A mobile robot's battery slides in from the rear, and this part carries it and stops it at the front. The battery measures 150 × 265 × 105 mm and weighs 6 kg. It lies on a 6 mm rubber pad, glued to your part.

Datum is the battery's centre in plan. Your part lies on a flat sheet that ends 58 mm behind the datum, so the battery overhangs it. Fixing points in that sheet, all 50 mm either side of the centre line:
- M5 nuts in a rail, 48 mm behind
- M4 nuts, 112 mm ahead

A removable gate closes the rear. Its foot slides in under your part and is held from below by two M4 screws, 114.5 mm behind and 50 mm either side. The gate must come off without reaching inside.

Two hoops over the battery leave 151 mm between their legs. Allow for the battery resting its whole weight on the rear edge while it is loaded, and for 2 g forward in a collision. One a year.

The part needs a floor and a front stop, which one bend gives. I cut it from 1.9 mm 5052 sheet and turn up a 45 mm lip, with an inner radius of one thickness. The lip stands 0.5 mm clear of the battery.

The floor is 148 mm wide, to pass between the hoops, and runs to 2 mm short of the battery's rear end. That leaves 72.5 mm beyond the supporting sheet. With 59 N on its edge the bending moment is 4.3 N·m; over a section modulus of 148 × 1.9² / 6 = 89 mm³ that is 48 MPa. A 2 g stop puts 118 N on the lip. At its top edge this gives about 60 MPa at the bend. Both are well under the sheet's yield of about 190 MPa.

Clearance holes of 5.5 and 4.5 mm meet the fixing points. The gate's two holes are 5.4 mm, for self-clinching M4 nuts, so its screws turn in from below with no spanner above.

The model, in FreeCAD:

```python
"""Battery tray."""

import math

import FreeCAD as App
import Part
from FreeCAD import Vector

SIDES = (1, -1)
CLEAR = {2.5: 2.9, 3: 3.4, 4: 4.5, 5: 5.5, 6: 6.6}  # ISO 273 medium

CLINCH_HOLE = 5.4  # for an M4 self-clinching nut
POST_YS = (230, 670)
THIN_T = 1.9
BATTERY = (150, 265, 105)
BATTERY_Y = 622
BATTERY_PLAY = 0.5
BATTERY_LIP = 45
GATE_SCREWS = [(s * 50, BATTERY_Y + BATTERY[1] / 2 - 18) for s in SIDES]
BATTERY_BOLTS, BATTERY_SCREWS = [(s * 50, POST_YS[1]) for s in SIDES], [(s * 50, 510) for s in SIDES]

LIP_X = BATTERY[1] / 2 + BATTERY_PLAY + THIN_T / 2
BATTERY_TRAY_W = BATTERY[0] - 2
BATTERY_TRAY = (2 - BATTERY[1] / 2, [([(BATTERY_Y - y, x) for x, y in points], d) for points, d in ((BATTERY_BOLTS, CLEAR[5]), (BATTERY_SCREWS, CLEAR[4]), (GATE_SCREWS, CLINCH_HOLE))])


def lipped_sheet(start, holes):
    """A floor from start along x, turned up at the battery's end; holes are (points, diameter)."""
    y = -BATTERY_TRAY_W / 2
    inside, outside = LIP_X - THIN_T / 2, LIP_X + THIN_T / 2
    # square bend, with an inner radius of one thickness
    bend_x, bend_z = inside - THIN_T, 2 * THIN_T
    c = math.sqrt(0.5)

    def bend(r):
        return Part.Arc(Vector(bend_x, y, bend_z - r),
                        Vector(bend_x + r * c, y, bend_z - r * c),
                        Vector(bend_x + r, y, bend_z)).toShape()

    def line(x1, z1, x2, z2):
        return Part.LineSegment(Vector(x1, y, z1), Vector(x2, y, z2)).toShape()

    profile = Part.Wire([
        line(start, 0, bend_x, 0),
        bend(2 * THIN_T),
        line(outside, bend_z, outside, BATTERY_LIP),
        line(outside, BATTERY_LIP, inside, BATTERY_LIP),
        line(inside, BATTERY_LIP, inside, bend_z),
        bend(THIN_T),
        line(bend_x, THIN_T, start, THIN_T),
        line(start, THIN_T, start, 0),
    ])
    sheet = Part.Face(profile).extrude(Vector(0, BATTERY_TRAY_W, 0))
    drills = [Part.makeCylinder(d / 2, THIN_T + 1, Vector(px, py, -0.5))
              for points, d in holes for px, py in points]
    return sheet.cut(drills)


result = lipped_sheet(*BATTERY_TRAY)
Part.show(result)
```
